Copper coils at up to 300 V must be kept off the steel of a stator with 18 straight slots, so 90,000 liners are needed a year for 5,000 motors. A slot is 120 mm long and runs from 31 to 43 mm radius, widening from 5.65 to 9.9 mm, with a 2.5 mm mouth toward the bore through which the wires are drawn in; a separate cap later closes it from inside the liner. The winding is cut off at 140 °C and is varnished in place, and the maker can't fold film.

At 90,000 a year, with no folding, the liner has to arrive as a shape: PET channel, bought endless and cut to length.

The channel follows both flanks and the floor, 0.03 mm clear for varnish, and is open toward the bore. It runs up to the tooth tips, so the cap can lap inside it and leave no bare steel beside the wires. At 0.35 mm it takes little from the copper; as endless channel that is thin, and the supplier has to prove it.

Cut at 125 mm, it stands 2.5 mm out of each end of the core, where the wires bend over the sharp edge of the sheets.

PET is good for about 130 °C over a long life, below the 140 °C cut-off. Time spent near the cut-off shortens its life, and that needs a test.

The part in CadQuery (millimetres):

```python
"""Slot liner."""

from math import cos, radians, tan
import cadquery as cq

CORE = 120
SLOTS = 18
TOOTH = 5.2
SLOT_PITCH = 360 / SLOTS
SLOT_TOP, SLOT_FLOOR, SLOT_CORNER = 31, 43, 1.5
CUFF = 2.5
VARNISH = 0.03
CHANNEL = 0.35


def slot_side(x):
    """Half the slot's width at x; the teeth have parallel flanks."""
    return x * tan(radians(SLOT_PITCH / 2)) - TOOTH / 2 / cos(radians(SLOT_PITCH / 2))


def slot_outline(top, inset):
    """The slot from x = top to its floor, drawn in by inset."""
    floor, side = SLOT_FLOOR - inset, inset / cos(radians(SLOT_PITCH / 2))
    half = [(top, slot_side(top) - side), (floor, slot_side(floor) - side)]
    return [(x, -y) for x, y in half] + half[::-1]


def slot_prism(top, inset):
    """The inset slot over the core and both cuffs, its floor corners rounded."""
    return (
        cq.Workplane("XY", origin=(0, 0, -CUFF))
        .polyline(slot_outline(top, inset))
        .close()
        .extrude(CORE + 2 * CUFF)
        .edges("|Z and >X")
        .fillet(SLOT_CORNER - inset)
    )


LINER_TOP = SLOT_TOP + VARNISH

outer, inner = slot_prism(LINER_TOP, VARNISH), slot_prism(LINER_TOP, VARNISH + CHANNEL)
liner = outer.cut(inner)

result = liner
```
